A compression spring in a switch's snap mechanism pushes between a fixed pin and a moving crank. It needs a guide that swings with it and keeps it from buckling. Distances are from the pin's centre, along the spring.
- Pin: 4 mm across. The guide swings 13.5 degrees either way, in a gap 2.4 mm high.
- Spring: 15 mm outside, 9.4 mm inside; its outer end is to bear 4 mm from the pin's centre.
- Load: 230 N at rest, 560 N at its peak, squeezed and released 16,000 times.
- The far end of the spring sits on a seat that moves between 30.3 and 26.0 mm. The seat has a sleeve inside the spring, reaching 10.5 mm back towards the pin, with a slot 5.2 x 2.2 mm.
- Greased, indoors.
- 40,000 a year.

The gap is 2.4 mm high and the load lies in one plane, so a flat blank 2 mm thick does the whole job: mild steel, stamped and zinc plated.

One end is an eye of 4.15 mm on the pin. The pressure there is 560 / (4 x 2) = 70 MPa. Shoulders 14.6 mm wide stand 4 mm from the pin and carry the spring's end coil without reaching past its outside.

Inside the spring the blade is 8.8 mm wide, up to 14.5 mm from the pin. It measures 9.02 mm across the corners of its section, so these are 0.19 mm clear each side. The seat's sleeve comes to 15.5 mm at full squeeze, so they don't touch. From there a 5 mm tongue runs on in the seat's slot. It ends at 25.4 mm, 0.6 mm short of the slot's floor at full squeeze, and still has 5.6 mm in the sleeve at rest. The tongue's corners are rounded so that it enters easily.

The part in OpenSCAD (millimetres):

```openscad
// Spring guide.

$fn = 96;

CRANK = 11.5;
ANCHOR = 42;
GUIDE_T = 2;
GUIDE_SHOULDER = 4;
GUIDE_TONGUE = 5;
SADDLE = 4.5;
GUIDE_EYE = 4.15;
eps = 0.01;

// A half outline, closed by its mirror image in the X axis.
function flipped(points) = concat(points, [
    for (i = [len(points) - 1 : -1 : 0])
        let (p = points[i])
        len(p) == 3 ? [p[0], -p[1], p[2]] : [p[0], -p[1]]
]);

function unit(v) = v / norm(v);
function xy(p) = [p[0], p[1]];

// The arc of radius r that rounds corner p between its neighbours a and b.
function rounded(a, p, b, r) =
    let (
        u = unit(a - p),
        v = unit(b - p),
        half = acos(u * v) / 2,
        centre = p + unit(u + v) * r / sin(half),
        start = p + u * r / tan(half) - centre,
        from = atan2(start[1], start[0]),
        turn = (180 - 2 * half) * sign(cross(-u, v)),
        steps = ceil($fn * abs(turn) / 360)
    )
    [for (i = [0 : steps])
        let (t = from + turn * i / steps)
        centre + r * [cos(t), sin(t)]];

// Sketches a face through corners [x, y] or [x, y, radius].
module outline(points) {
    n = len(points);
    polygon([
        for (i = [0 : n - 1])
            let (p = points[i])
            each len(p) == 3
                ? rounded(xy(points[(i + n - 1) % n]), xy(p), xy(points[(i + 1) % n]), p[2])
                : [p]
    ]);
}

GUIDE = flipped([
    [-4.2, 4.2, 3.5], [-0.2, 4.2], [1, 7.3, 1],
    [GUIDE_SHOULDER, 7.3, 0.5], [GUIDE_SHOULDER, 4.4], [14.5, 4.4, 1],
    [14.5, GUIDE_TONGUE / 2, 0.6],
    [ANCHOR - CRANK - SADDLE - 0.6, GUIDE_TONGUE / 2, 1]
]);

// Swings on the anchor pin and bears the spring's outer end; its tongue slides in the spring seat
module spring_guide() {
    difference() {
        linear_extrude(GUIDE_T) outline(GUIDE);
        translate([0, 0, -eps]) cylinder(d = GUIDE_EYE, h = GUIDE_T + 2 * eps);
    }
}

spring_guide();
```
